A bench reflow oven blows its exhaust through a round steel tube into the customer's hose. With the hose off, fingers can reach the fan through that tube. Please design the guard that stops them.

The tube has a bore of 106 mm and is 44 mm long. The guard's inner face sits 10 mm outward from the tube's fan end. The rotor begins 6 mm on the other side of that end, and its hub is 64 mm across. The hose slides over the outside of the tube, so the guard has to stay within the bore.

The air carries flux fumes and is estimated at 130 °C when cooling starts. Leave at least 40% of the bore open. We build 3,000 ovens a year, with one guard in each.

The guard has to keep fingers out and let hot air through. ISO 13857 allows slots up to 6 mm wide where the danger is 10 mm or more away. Here the rotor is 10 + 6 = 16 mm away, so I use ring slots 5 mm wide.

Five rings of slots, at radii from 15 to 47 mm, are crossed by six spokes 4 mm wide. They leave about 4,270 mm² open, or 48% of the bore's 8,825 mm². The middle 25 mm stays closed: it lies behind the hub, where the fan blows no air.

The part is a flat disc of 2 mm DC01, laser-cut, so this pattern needs no die. Its diameter of 105.8 mm leaves 0.1 mm a side in the tube, close enough for short weld stitches. Guard and tube are powder-coated together after welding, which also covers the cut edges against the fumes.

The part in FreeCAD (millimetres):

```python
"""Fan guard. It stands in the exhaust tube (the spigot). Its inner face lies on z = 0, 10 mm outward from the tube's fan end; +z points outward."""

import FreeCAD as App
import Part
from FreeCAD import Vector

STEEL = 1.0
CORNER_GAP = 0.2  # the disc's play in the tube's bore, on the diameter
BIG_GUARD = dict(radii=(15, 23, 31, 39, 47), slot=5, spoke=4, spokes=6)  # ISO 13857: slots to 6 stand 10 or more from the rotor
SPIGOT_D = 108
SPIGOT_BORE = SPIGOT_D - 2 * STEEL
GUARD_T = 2


def guard_slots(radii, slot, spoke, spokes):
    """Ring slots between spokes."""
    axis = Vector(0, 0, 1)
    rings = []
    for r in radii:
        outer = Part.makeCylinder(r + slot / 2, GUARD_T)
        rings.append(outer.cut(Part.makeCylinder(r - slot / 2, GUARD_T)))
    bar = Part.makeBox(2 * max(radii), spoke, GUARD_T, Vector(0, -spoke / 2, 0))
    bars = [bar.rotated(Vector(), axis, i * 360 / spokes) for i in range(spokes)]
    # The first spoke covers the seams of the rings, so the slots are turned only once they are cut
    slots = Part.makeCompound(rings).cut(bars)
    return slots.rotated(Vector(), axis, 180 / spokes)


guard = Part.makeCylinder((SPIGOT_BORE - CORNER_GAP) / 2, GUARD_T)
guard = guard.cut(guard_slots(**BIG_GUARD))

result = guard
Part.show(result)
```
